Under the middle of a small quadcopter, one piece holds four arms up against the deck. It carries their bending moments across the centre. Measure from the craft's centre, x rearward.

- The arms lie on the diagonals, 3 mm thick and 7.2 mm wide. The deck above them is 1.5 mm thick.
- Two M2 screws an arm pass up through this piece at radii 5.5 and 12 mm. Their heads are 3.5 mm across, and the craft stands on them.
- Worst load: 40 N up or down at one motor, 71 mm out.
- A USB socket comes down past it at x = −11.6 mm, 3.2 mm long in x and 8.9 mm across, with round ends.
- Screws at radius 18 mm on both axes must be reached from below.
- Dry outdoor use, low cost and mass; 20,000 a year.

A cross of two webs follows the arms and leaves the spaces between them open for the socket and the screwdriver. It is routed from 1.5 mm phenolic laminate, which is light and needs no die.

Each web is 7 mm wide and 31 mm long, so it supports an arm out to 15.5 mm. A 40 N knock then makes 40 × 55.5 = 2,220 N mm. Over the 4.5 mm between the middles of plate and deck that is 490 N along the web. If the outer screw passes on all of it, the 4.9 × 1.5 mm beside its hole sees 67 MPa. That is close to what phenolic bears, so the joint needs a test.

Fillets of 8 mm in the four inner corners widen the web to 12 mm at the inner screws and still pass the USB socket by 0.9 mm. The eight holes are 2.1 mm.

The part in build123d (millimetres):

```python
"""Clamp plate."""

import math
from build123d import *

ARM_ANGLES = (45, 135, -45, -135)  # rotors 1 to 4: rear right, front right, rear left, front left
PLATE_T = 1.5
M2_CLEAR = 2.1
ARM_HOLES = (5.5, 12)  # two screws in each root
CLAMP_W, CLAMP_R, CLAMP_FILLET = 7, 15.5, 8  # wide webs carry the arms' moment across the centre


def polar(radius, angle, across=0):
    a = math.radians(angle)
    return radius * math.cos(a) - across * math.sin(a), radius * math.sin(a) + across * math.cos(a)


ARM_SCREWS = [polar(r, a) for a in ARM_ANGLES for r in ARM_HOLES]

with BuildPart() as plate:
    with BuildSketch() as cross:
        for angle in ARM_ANGLES[:2]:
            SlotOverall(2 * CLAMP_R, CLAMP_W, rotation=angle)
        fillet(cross.vertices().sort_by_distance((0, 0, 0))[:4], CLAMP_FILLET)
    extrude(amount=PLATE_T)
    with Locations(*ARM_SCREWS):
        Hole(M2_CLEAR / 2)

result = plate.part
```
